This lining closes the inside of a small boat's port cabin wall. Take as datum the foot of the aft bulkhead's forward face, level with the floor frames' tops. The frames run level for 2,172 mm, then rise at 21.5° to the bow plate at 3,330 mm; the bulkhead leans 3° forward as it rises. A gunwale, laid on after the lining is in, has its underside 656 mm up. Uprights stand behind the lining every 400 mm from 424 to 2,024 mm, and at 2,849 mm. Two berth brackets, on pads 70 by 200 mm centred 795 and 2,853 mm along and 416 mm up, each bring 750 N, 75 mm out from the wall. A folding table hangs on four 4.2 mm tapping screws, 631 mm up, at 314, 354, 574 and 614 mm. The cabin is damp. Thirty a year.

The hull is already welded when this goes in, so it must not need fitting. I cut it flat from 1.5 mm 5052-H32 and stop 6 mm short of bulkhead and bow plate. It stands on the frames and reaches the gunwale, where it is welded; adhesive holds it to the uprights. The laser follows the outline at no extra cost: the leaning aft edge, the 21.5° rise and a 16 mm radius at the knuckle. About 200 mm of height is left at the bow.

A thin sheet is enough because the berth pads overlap the uprights at 824 and 2,849 mm, so the brackets' 56 Nm reaches a frame through them. The table's four 3.2 mm pilot holes are cut with the outline, which saves marking out in the cabin. There are no folds, so the part stays a flat blank.

The model, in build123d:

```python
"""Port cabin skin, drawn flat: X runs forward and Y up.

The brief's datum lies at X 1936, Y 94; the face at Z 0 goes against the uprights.
"""

from math import cos, radians, sin
from build123d import *

def sn(angle):
    return sin(radians(angle))


def cs(angle):
    return cos(radians(angle))


def level(z):
    return Plane.XY.offset(z)


def meet(one, other):
    """The point on the centre plane where two athwartship planes cross."""
    way = one.z_dir.cross(Vector(0, 1, 0))
    return one.origin + way * ((other.origin - one.origin).dot(other.z_dir) / way.dot(other.z_dir))


def side_view(*planes):
    """The corners (x, z) of the outline that these planes bound, one after the other."""
    return [(p.X, p.Z) for p in map(meet, planes, planes[1:] + planes[:1])]


SIDES = (1, -1)  # forward and aft of the table's middle
PILOT = {2.9: 2.3, 4.2: 3.2, 4.8: 3.7}  # pilot holes of tapping screws
LENGTH = 5300
SIDE_H = 750
BOTTOM_T = 4
END_T = 4
SKIN_T = 2
BEND_R = 8
LINING_T = 1.5
GUN_H = 30
OVERHANG = 30
VEE_H = 30
BOW_RAKE = 21.5
X_KNUCKLE = 4120
Z_BOTTOM = VEE_H
Z_SHEER = Z_BOTTOM + SIDE_H
Z_TOP = Z_SHEER - GUN_H
Z_INSIDE = Z_BOTTOM + BOTTOM_T
X_BOW = LENGTH - OVERHANG
RAKE = Plane((X_KNUCKLE, 0, Z_BOTTOM), (cs(BOW_RAKE), 0, sn(BOW_RAKE)), (-sn(BOW_RAKE), 0, cs(BOW_RAKE)))
BOW_IN = Plane.YZ.offset(X_BOW - END_T)
RIB_H = 60
Z_RIB = Z_INSIDE + RIB_H
FIT_GAP = 6  # the skin ends so far short of bulkhead and bow plate
FLOOR_RAKE = RAKE.offset(BOTTOM_T + RIB_H)
X_CABIN = 1960
AFT_LEAN = 3
GRP_T = 5
AFT = Plane((X_CABIN, 0, Z_SHEER), (0, -1, 0), (-cs(AFT_LEAN), 0, sn(AFT_LEAN)))
WALL = AFT.offset(-GRP_T)
BULKHEAD_IN = WALL.offset(-GRP_T - SKIN_T)
TABLE_X = 2400
TABLE_Z = 680
TABLE_ARM_X = 130
TABLE_WALL_SCREWS = [(-20, 45), (20, 45)]
TABLE_SKIN_SCREWS = [(TABLE_X + k * TABLE_ARM_X + x, TABLE_Z + z) for k in SIDES for x, z in TABLE_WALL_SCREWS]
FLOOR_EDGES = (BULKHEAD_IN.offset(-FIT_GAP), level(Z_RIB), FLOOR_RAKE, BOW_IN.offset(-FIT_GAP))
screws = TABLE_SKIN_SCREWS

with BuildPart() as skin:
    with BuildSketch() as outline:
        Polygon(*side_view(*FLOOR_EDGES, level(Z_TOP)), align=None)
        fillet(outline.vertices().sort_by_distance((X_KNUCKLE, 0, 0))[0], 2 * BEND_R)
    extrude(amount=LINING_T)
    with Locations(screws):
        Hole(PILOT[4.2] / 2)

result = skin.part
```
